- Insulates the winding from the steel in one slot of a motor's stator; the drive puts about 310 V across it.
- The slot, measured from the shaft axis: it lies between two teeth 30° apart, each 7.2 mm wide with parallel sides. Along a tooth's axis the slot begins 29.2 out, under the tooth's tip, and ends 41.1 out. Corners have a 0.7 radius; the mouth is 2.4 wide.
- The stack is 70 mm long. At each end lies a plastic insulator 1.2 thick with the same slot.
- A winding needle passes through the mouth, which must stay open.
- Each half of the slot must keep 57 mm²: 45 for its coil, and 12 for its half of a lane 2.1 wide along the slot's middle, where the needle travels and a separator is pushed in later.
- Up to 120 °C, later soaked in epoxy.
- 240,000 a year.

The slot has the same section all along, so the liner can be a profile: extruded PET, heat-set and sawn to length, with no folding at the winding machine.

It follows the slot's wall from one edge of the mouth round to the other and leaves the 2.4 mm mouth free for the needle. The wall is 0.5 mm. At a cautious 15 kV/mm that stands 7.5 kV, far above the drive's voltage, so the thickness is there for handling and for wire drawn tight over it. About 58 mm² remains in each half of the slot. The needle's lane takes 12 of that and leaves 46 for the coil's 45, so the wall can't grow thicker.

At 72 mm it reaches 1 mm past the stack at both ends. It ends inside the 1.2 mm insulators, so no wire sees a bare edge of steel at the joint, and nothing stands up in the needle's way. So thin a PET wall comes from the die mostly amorphous: it softens at about 75 °C, and shrinks as it crystallises on the way to 120 °C. So the profile is heat-set at about 150 °C for some minutes before it is sawn, held to its shape between a core and a sleeve. It shrinks there by about 1%, for which the die is cut larger. Crystallised PET is more brittle, but the liner slides into its slot without bending, and the slot's wall backs it under the wire. Even then, PET at 120 °C is near its long-term limit; ageing in the epoxy has to be tested.

CAD program (build123d, mm):

```python
"""Slot liner."""

import math
from build123d import *

SLOTS = 12
STACK_L = 70
TOOTH_W, TOOTH_TIP_X, YOKE_X, SLOT_MOUTH, SLOT_R = 7.2, 29.2, 41.1, 2.4, 0.7
HALF_SLOT = math.radians(180 / SLOTS)
LINER_T, LINER_OUT = 0.5, 1


def outline(*corners, plane=Plane.XY):
    """A face through corners (u, v), or (u, v, radius) where they are rounded."""
    with BuildSketch(plane) as face:
        with BuildLine():
            Polyline(*[c[:2] for c in corners], close=True)
        make_face()
        for radius in {c[2] for c in corners if len(c) > 2}:
            spots = [Vector(*c[:2]) for c in corners if c[2:] == (radius,)]
            fillet([v for v in face.vertices() if any((Vector(v) - s).length < 1e-6 for s in spots)], radius)
    return face.sketch


def in_slot(x, y):
    """A point given from the tooth on its right, seen from the middle of the slot."""
    return x * math.cos(HALF_SLOT) + y * math.sin(HALF_SLOT), y * math.cos(HALF_SLOT) - x * math.sin(HALF_SLOT)


def beside_slot(x, gap):
    """How far across a tooth the line lies that keeps gap from the slot's middle."""
    return x * math.tan(HALF_SLOT) - gap / math.cos(HALF_SLOT)


def slot_wall(inset, radius):
    """The corners of a slot that lies along x, from one tooth tip round to the other."""
    tip = TOOTH_TIP_X + inset
    half = [in_slot(tip, beside_slot(TOOTH_TIP_X, SLOT_MOUTH / 2)), (*in_slot(tip, TOOTH_W / 2 + inset), radius), (*in_slot(YOKE_X - inset, TOOTH_W / 2 + inset), radius)]
    return [*half, ((YOKE_X - inset) / math.cos(HALF_SLOT), 0, radius), *[(c[0], -c[1], *c[2:]) for c in half[::-1]]]


with BuildPart() as liner:  # sizes after heat-setting at 150 C
    extrude(outline(*slot_wall(0, SLOT_R), *slot_wall(LINER_T, SLOT_R - LINER_T)[::-1]), STACK_L + 2 * LINER_OUT, dir=(0, 0, 1))

result = liner.part
```
